Two lift chains raise a forklift's carriage by this bar, which spans the 356 mm between its side plates; sizes are from the axis of a fixed ram, 80 mm across, that the bar passes as it rises. The chains pull up with 8.4 kN each on M16 studs 97 mm either side and 47.5 ahead, and the side plates offer a face from 53 behind to 57 ahead. On its way the bar also passes a shelf that reaches 43 ahead within 48 mm of the middle, and a clip that reaches 20 ahead out to 62 mm and 10 behind out to 120; a twin hose, 18 x 9 mm, drops through it 150 mm to the left and 27 ahead, and 100 bars are needed a year.

The ram takes the place where a straight beam would be deepest, so I treat the bar as two short brackets joined by a strip. It is lasered from 25 mm S355 and welded to the side plates.

Each chain pulls 81 mm from its side plate, which gives 680 N m. The bar meets the plate over 67 mm, and 67 x 25² / 6 makes 97 MPa there, with no help from the middle.

Within 60 mm of the middle the rear edge lies 49 mm ahead of the axis. That is 6 mm clear of the shelf, and leaves a strip 28 mm wide. Beside it the edge steps back round the studs, and beyond 135 mm it runs 10 mm behind the axis for the long weld. A 28 mm hole lets the hose through.

The model, in build123d:

```python
"""Anchor bar. The ram's axis is at x = 0, y = 1115 (FREE_Y); +y is ahead, and the bar's top face is at z = 0."""

import math
from build123d import *

SIDES = (-1, 1)
CUT = Mode.SUBTRACT
CLEAR = {3: 3.4, 4: 4.5, 5: 5.5, 6: 6.6, 8: 9, 10: 11, 12: 13.5, 16: 17.5}
MAST_HALF = 346
RAIL_T = 15
STAGE_STEP_X = 51
MIDDLE_X = MAST_HALF - RAIL_T - STAGE_STEP_X  # inner face of the web of the mast's middle rail
INNER_X = MIDDLE_X - STAGE_STEP_X
CARRIAGE_X = INNER_X - STAGE_STEP_X
CHAIN_R = 47.5
FREE_Y = 1115
FREE_CHAIN_X = 97
CROSS_Y = 1172
CROSS_T = 20
TILT_X = 150


def run_of(corners, closed):
    """Lines and arcs through corners; a corner (u, v, r) is rounded."""
    points, ends, arcs = [Vector(*c[:2]) for c in corners], [], []
    for k, (corner, p) in enumerate(zip(corners, points)):
        if len(corner) < 3 or not corner[2]:
            ends.append((p, p))
            arcs.append([])
            continue
        a, b = (points[k - 1] - p).normalized(), (points[(k + 1) % len(points)] - p).normalized()
        half = math.radians(a.get_angle(b)) / 2
        back, middle = corner[2] / math.tan(half), corner[2] / math.sin(half) - corner[2]
        ends.append((p + a * back, p + b * back))
        arcs.append([Edge.make_three_point_arc(p + a * back, p + (a + b).normalized() * middle, p + b * back)])
    edges = []
    for k in range(len(points) - (not closed)):
        start, end = ends[k][1], ends[(k + 1) % len(points)][0]
        edges += arcs[k] + ([Edge.make_line(start, end)] if (end - start).length > 1e-6 else [])
    return edges


def outline(*corners, mode=Mode.ADD):
    add(Face(Wire(run_of(corners, True))), mode=mode)


def symmetric(*corners, mode=Mode.ADD):
    """An outline from its right half."""
    outline(*corners, *((-c[0], *c[1:]) for c in reversed(corners)), mode=mode)


def holes(d, *points):
    with Locations(*points):
        Circle(d / 2, mode=CUT)


with BuildPart() as bar:
    with BuildSketch():
        symmetric((CARRIAGE_X, CROSS_Y + CROSS_T), (CARRIAGE_X, 1105), (135, 1105), (125, 1136, 10), (74, 1136, 8), (60, 1164, 8))
        holes(CLEAR[16], *((s * FREE_CHAIN_X, FREE_Y + CHAIN_R) for s in SIDES))
        holes(28, (-TILT_X, 1142))  # tilt hoses
    extrude(amount=-25)

result = bar.part
```
